- Carries one side of a loose shelf in a tool cupboard.
- It mounts on the flat cupboard-side face of a steel partition, which is 429.6 mm deep between its flanges.
- The shelf's side is a 0.8 mm edge, 3.3 mm from that face when centred, standing 193.2 mm above the cupboard floor.
- The shelf's front and rear lips hang 7 mm lower than its sides, with 388.4 mm between them. They should keep the shelf from sliding forward or back.
- Load: 110 N, from the shelf and a 15 kg tool case standing towards one side.
- Two per cupboard, 600 a year. Dry room.

An angle is enough: 1.2 mm DC01 steel, one bend, with a 20 mm upright leg welded to the partition and a 30 mm leg for the shelf to stand on. It is laser cut and folded, and coated with the body.

The load sits close to the wall. Even with the shelf pushed fully to the other side, its edge is about 6 mm out, so 110 N makes 660 Nmm over a 384 mm bend, about 7 MPa. No gusset is needed.

The 384 mm length is what holds the shelf. Its lips drop past both ends with about 2 mm of play each, so it can't creep forward, yet it lifts off without tools.

The model, in FreeCAD:

```python
"""Shelf ledge. Its back lies on x = 0, the partition's face, and its underside on z = 0, 192 mm above the cupboard floor."""

import FreeCAD as App
import Part
from FreeCAD import Vector

T = 1.2  # sheet thickness
FLANGE = 20  # upright leg, welded to the partition
GAP = 3
LEDGE_W = 30
SHELF_D = 390


def nearest_edge(shape, point):
    return min(shape.Edges, key=lambda e: e.CenterOfMass.distanceToPoint(point))


half = SHELF_D / 2 - GAP
outline = [(0, FLANGE), (0, 0), (LEDGE_W, 0), (LEDGE_W, T), (T, T), (T, FLANGE), (0, FLANGE)]
profile = Part.Face(Part.makePolygon([Vector(x, -half, z) for x, z in outline]))
ledge = profile.extrude(Vector(0, 2 * half, 0))
ledge = ledge.makeFillet(2 * T, [nearest_edge(ledge, Vector(0, 0, 0))])
ledge = ledge.makeFillet(T, [nearest_edge(ledge, Vector(T, 0, T))])

result = ledge
Part.show(result)
```
